- Keeps a pressed-on wheel from creeping off the end of its axle.
- Datum: the axle's end face, 31.5 mm across, with an M10 thread at its centre.
- The wheel's aluminium hub ends flush with that face. Around its bore it is flat from 16.3 to 66 mm radius, at the bottom of a dish 10 mm deep.
- The hub fits the axle with 0.04 mm of interference. Hub and tyre may be warmed to 80 °C.
- A locking washer 16.6 mm across goes under the screw's head.
- Outward force on the wheel: up to 1 kN.
- Dry hall. Four to a vehicle, 480 a year.

This is a disc that must touch two things at once: the axle's end, which takes the screw's clamping force, and the hub around it. I cut it from 4.76 mm S235 by laser and zinc it. At 48 across it overlaps the hub's flat by nearly 8 mm all round and sits well inside the dish.

Under 1 kN from the wheel, bending at the edge of the locking washer is about 60 MPa. Forcing a cold hub on is another matter. The 0.04 press fit can take over 10 kN, which would dish the plate. So the hub is warmed by 60 K first, which opens its bore by 31.5 × 60 × 0.000023 = 0.043 mm, and the screw only has to seat it.

The centre hole is 11 for the M10. Six 6 mm holes lie on a 15 mm radius.

The part in FreeCAD (millimetres):

```python
"""Axle washer."""

import FreeCAD as App
import Part
from FreeCAD import Vector

LIGHT = 4.76
CLEAR = {3: 3.4, 4: 4.5, 5: 5.5, 6: 6.6, 8: 9.0, 10: 11.0}
WASHERS = {"Heavy washer": (8.4, 21, 4), "Plain washer": (8.4, 16, 1.6), "Large washer": (6.4, 18, 1.6), "Axle washer": (CLEAR[10], 48, LIGHT), "Shaft washer": (5.3, 22, 2), "Lock washer M10": (10.7, 16.6, 2.5), "Lock washer M5": (5.4, 9, 1.8)}


bore, outside, t = WASHERS["Axle washer"]
washer = Part.makeCylinder(outside / 2, t)
washer = washer.cut(Part.makeCylinder(bore / 2, t))
for i in range(6):
    hole = Part.makeCylinder(3, t, Vector(15, 0, 0))
    hole.rotate(Vector(0, 0, 0), Vector(0, 0, 1), i * 60)
    washer = washer.cut(hole)

result = washer
Part.show(result)
```
